We need 100 a year of the base of a palm-sized vacuum box for microscope samples, within 90 × 60 × 32 mm; heights run from the stage face, distances from the stage axis. A 54 × 6 mm lid seals at height 21 on a 28 × 2 O-ring under 75 N and swings 163°, where a rubber buffer 1 mm proud of its rim stops it 4.5° before the metal would, about a 7.02 mm bush, 22 to the side, gripped from 13.1 to 17.5, with springs of 7.6 above and 8.2 below, the lower with a 6 mm leg; a 23.8 × 3 mm holder with a 5 mm M4 stud seats at 16.5. The tail takes, on an axis at 15, a 13.8 × 17.5 mm G1/8 connector and before it a valve with an 8.6 mm skirt ending at 18.1 and a 90° seat with its apex at 15; underneath, a 15.9 mm post rises to 6.3 from a 32 × 1.5 mm flange and is locked by an M3 screw at 4.2.

The base must be gas-tight, light and accurate between many bores, so it is milled from 6061-T6 billet, which has no casting pores and needs no mould for 100 a year.

The 26 mm well gives the holder 1.1 mm all round, and a 10 mm pedestal carries it. The O-ring groove is 28.6 mm inside, 2.5 wide and 1.5 deep, so the 2 mm cord stands 0.5 proud until the lid meets metal. The well's floor is 5 mm thick above the post's bore.

A raised deck behind the lid stops it with a concave wall, 0.2 mm off the rim. It also covers the 15 mm connector socket, and its horn stops the open lid. Thread, valve bore and seat share one axis and are cut from the tail.

A 32 mm boss and a heel end in one plane, so the box also stands on a bench. A 2 × 0.5 mm channel across the boss vents the post's bore.

The model, in build123d:

```python
"""Body."""

from build123d import *

LID_R, LID_T = 27, 6
TAIL_X, HORN_X, HORN_R = 52.5, 15, 0.6
LID_GAP = 0.2
EDGE = 0.3
HEEL_X, HEEL_R = 37.5, 4
HEEL_Z, BELLY_Z, FACE_Z = 1.5, 6, 21  # the adapter keeps the heel clear of the stage
HARD_STOP = -167.5
WELL_D, WELL_DEPTH = 26, 9.5
GROOVE_ID = 28.6
GROOVE_W = 2.5
GROOVE_DEPTH = 1.5
HOLDER_T = 3
HEADROOM = 1.5
SEAT_D, SEAT_Z = 10, FACE_Z - HEADROOM - HOLDER_T  # the pedestal that the holder is screwed down on
STUD_D = 4
STUD_THREAD_L, STUD_CORE, STUD_CORE_L, STUD_SINK = 6.8, 3.3, 7.9, 5.2
PIVOT = (0, 22)
BUSH_SEAT = 7
BUSH_Z = 13.1
LIFT_POCKET_D, LIFT_POCKET_Z = 8, FACE_Z - 3.5
POCKET_D, SLOT_W = 8.4, 3.4
WIRE = 0.5
COIL_R = 3.55
LEG_L = 6
SLOT_OFFSET = COIL_R + WIRE / 2 - SLOT_W / 2
PORT_Z = 15
SOCKET_D, SOCKET_DEPTH = 15, 18.5  # its floor is the flat sealing face of ISO 16030
SHOULDER_X = TAIL_X - SOCKET_DEPTH
PORT_D = 9.73
PORT_CORE = 8.8
PORT_THREAD_L = 14.5
PASSAGE_D, CONE_D, CONE_X = 3.5, 6.2, 15  # 90 degree seat with its apex at CONE_X
VALVE_FLOOR_X = CONE_X + CONE_D / 2
FOOT_D, BOSS_BORE, BOSS_DEPTH = 32, 16, 5
CHANNEL_W, CHANNEL_DEPTH = 2, 0.5  # vents the boss's bore
SCREW_D = 3
SCREW_Z = 4.2
UP = (Align.CENTER, Align.CENTER, Align.MIN)


def ends(piece):
    """The lowest and the highest edges."""
    levels = piece.edges().group_by(Axis.Z)
    return levels[0] + levels[-1]


def on_port(x):
    return Pos(x, 0, PORT_Z) * Rot(Y=90)


def tail(start):
    """The elliptical tail's plan, from x = start to its tip."""
    with BuildSketch() as plan:
        Ellipse(TAIL_X, LID_R, rotation=180)
        split(bisect_by=Plane.YZ.offset(start))
    return plan.sketch


with BuildPart() as body:
    with BuildSketch(Plane.XY.offset(BELLY_Z)):
        Circle(LID_R)
        split(bisect_by=Plane.YZ, keep=Keep.BOTTOM)
        add(tail(0))
    extrude(amount=FACE_Z - BELLY_Z)
    with BuildSketch(Plane.XY.offset(FACE_Z)) as deck:
        add(tail(HORN_X))
        Circle(LID_R + LID_GAP, mode=Mode.SUBTRACT)
        fillet(deck.vertices().group_by(Axis.X)[0].sort_by(Axis.Y)[1:3], HORN_R)
        swung = Vector(PIVOT) - Vector(PIVOT).rotate(Axis.Z, HARD_STOP)
        with Locations(swung, (swung.X, -swung.Y)):  # the outer corners are blunted to fit the open lid's rim
            Circle(LID_R, mode=Mode.SUBTRACT)
    extrude(amount=LID_T)
    with BuildSketch(Plane.XY.offset(HEEL_Z)) as heel:
        add(tail(HEEL_X))
        fillet(heel.vertices().group_by(Axis.X)[0], HEEL_R)
        Circle(FOOT_D / 2)  # boss that takes the adapter
    extrude(amount=BELLY_Z - HEEL_Z)
    chamfer(ends(body), EDGE)  # belly, seal face and the larger mouths are also broken in milling

    # Compartment, holder seat and seal groove
    with Locations((0, 0, FACE_Z - WELL_DEPTH)):
        Cylinder(WELL_D / 2, WELL_DEPTH, align=UP, mode=Mode.SUBTRACT)
        Cylinder(SEAT_D / 2, WELL_DEPTH - HEADROOM - HOLDER_T, align=UP)
    with Locations((0, 0, SEAT_Z)):
        CounterSinkHole(STUD_D / 2, STUD_SINK / 2, STUD_THREAD_L, 90)
        Hole(STUD_CORE / 2, STUD_CORE_L)
    with BuildSketch(Plane.XY.offset(FACE_Z)):
        Circle(GROOVE_ID / 2 + GROOVE_W)
        Circle(GROOVE_ID / 2, mode=Mode.SUBTRACT)
    extrude(amount=-GROOVE_DEPTH, mode=Mode.SUBTRACT)

    # Pockets for both springs, the bush seat between them, and a slot for the opening spring's leg
    with Locations((*PIVOT, FACE_Z)):
        CounterBoreHole(BUSH_SEAT / 2, LIFT_POCKET_D / 2, FACE_Z - LIFT_POCKET_Z)
    with BuildSketch(Plane((*PIVOT, BELLY_Z))):
        Circle(POCKET_D / 2)
        with Locations((-LEG_L / 2, -SLOT_OFFSET)):
            SlotCenterToCenter(LEG_L, SLOT_W)
    extrude(amount=BUSH_Z - BELLY_Z, mode=Mode.SUBTRACT)

    # Bore for the adapter, its vent and its set screw
    with Locations((0, 0, HEEL_Z)):
        Cylinder(BOSS_BORE / 2, BOSS_DEPTH, align=UP, mode=Mode.SUBTRACT)
        Box(CHANNEL_W, FOOT_D + 2, CHANNEL_DEPTH, align=UP, mode=Mode.SUBTRACT)
    with Locations(Pos(Z=SCREW_Z) * Rot(Y=-90)):
        Cylinder(SCREW_D / 2, FOOT_D / 2 + 1, align=UP, mode=Mode.SUBTRACT)

    # Connector socket; behind it thread, valve bore, seat and passage
    with Locations(on_port(SHOULDER_X)):
        Cylinder(SOCKET_D / 2, SOCKET_DEPTH + 1, align=UP, mode=Mode.SUBTRACT)
        Hole(PORT_D / 2, PORT_THREAD_L)
        Hole(PORT_CORE / 2, SHOULDER_X - VALVE_FLOOR_X)
    with Locations(on_port(VALVE_FLOOR_X)):
        CounterSinkHole(PASSAGE_D / 2, CONE_D / 2, VALVE_FLOOR_X - WELL_D / 2 + 1, 90)

result = body.part
```
